Design the barrel of a 70 mm bore cylinder for a grab. Working pressure is 220 bar, and a relief valve opens at 250.

At the base end a 12 mm thick plug cap sits flush in the bore; its outer edge has a 9 mm bevel at 45° for the weld. The piston is 36 mm long, of which the 9 mm next to the cap are turned down to 65 mm diameter, and has 170 mm of stroke. At the other end a gland reaches 36 mm in: first a nose 5 mm long and 65 mm in diameter, then a sealed 70 mm seat, then an M75 × 1.5 thread over the last 16 mm, and a flange that butts on the barrel's end. At full stroke the piston could push on the gland with 85 kN.

Oil enters 17.5 mm and 219 mm from the base end, through port bosses welded on one side. Two flat bars run alongside with 86 mm between them. We build 200 a year.

Cap, piston, stroke and gland add up to 12 + 36 + 170 + 36 = 254 mm, which is the barrel's length. It starts as cold-drawn S355 tube of 82.55 mm, which takes the welds and leaves 1.7 mm to each bar. The 6.3 mm wall sees 25 × 70 / (2 × 6.3) = 139 N/mm² at relief pressure.

At the base end the bore flares by 2.5 mm a side over 9 mm. With the cap's bevel this makes a 60° groove for a deep weld.

The M75 thread ends in a 3 mm relief of 75.4 mm diameter. There the wall is thinnest, 3.6 mm, and the 85 kN gives 96 N/mm². The gland's seal sits further in, so oil doesn't press on that wall. A short ramp from 72 to 70 mm leads the seals into the bore.

The two oil holes are 7 mm. They open beside the 65 mm ends of piston and gland, so neither part shuts them off at the end of the stroke. Welding the port bosses distorts the tube, so threading, drilling and honing come after it.

CAD program (OpenSCAD, mm):

```openscad
// Barrel. z = 0 is its base end; EYE_FLAT, BASE_OIL_HOLE, ROD_PORT and the _FROM stations count from the cylinder's base pin, 30 mm before that end.

$fn = 192;

LEAD_IN = 1.0;  // chamfer at bores and ends
BORE_D = 70;
BARREL_D = 82.55;
STROKE = 170;
EYE_FLAT = 30;
// a plug, flush in the barrel's end; its bevel and the barrel's make a 60 degree weld groove of that depth
CAP_LENGTH = 12;
CAP_BEVEL = 9;
PISTON_LENGTH = 36;
GLAND_LENGTH = 42;
GLAND_FLANGE = 6;
GLAND_THREAD_D = 75;
GLAND_THREAD = 16;
BARREL_RELIEF = [3, 75.4];  // thread relief
BARREL_RAMP = 2.5;  // ramp for the seals
BARREL_BEVEL = 2.5;  // weld bevel
OIL_HOLE_D = 7;
BASE_OIL_HOLE = 47.5;
ROD_PORT = 249;
BARREL_FROM = EYE_FLAT;
PISTON_FROM = BARREL_FROM + CAP_LENGTH;
GLAND_FROM = PISTON_FROM + PISTON_LENGTH + STROKE;
BARREL_LENGTH = GLAND_FROM + GLAND_LENGTH - GLAND_FLANGE - BARREL_FROM;

// The half section of a turned piece from [diameter, z] points, ready to revolve about z.
module half_section(points) {
    polygon([for (p = points) [p[0] / 2, p[1]]]);
}

end = BARREL_LENGTH;
thread = end - GLAND_THREAD;
relief = thread - BARREL_RELIEF[0];

difference() {
    rotate_extrude()
        half_section([
            [BORE_D + 2 * BARREL_BEVEL, 0],
            [BARREL_D, 0],
            [BARREL_D, end],
            [GLAND_THREAD_D, end],
            [GLAND_THREAD_D, thread],
            [BARREL_RELIEF[1], thread],
            [BARREL_RELIEF[1], relief],
            [BORE_D + 2 * LEAD_IN, relief],
            [BORE_D, relief - BARREL_RAMP],
            [BORE_D, CAP_BEVEL]
        ]);
    for (station = [BASE_OIL_HOLE, ROD_PORT])
        translate([0, 0, station - BARREL_FROM])
            rotate([0, 90, 0])
                cylinder(d = OIL_HOLE_D, h = BARREL_D);
}
```
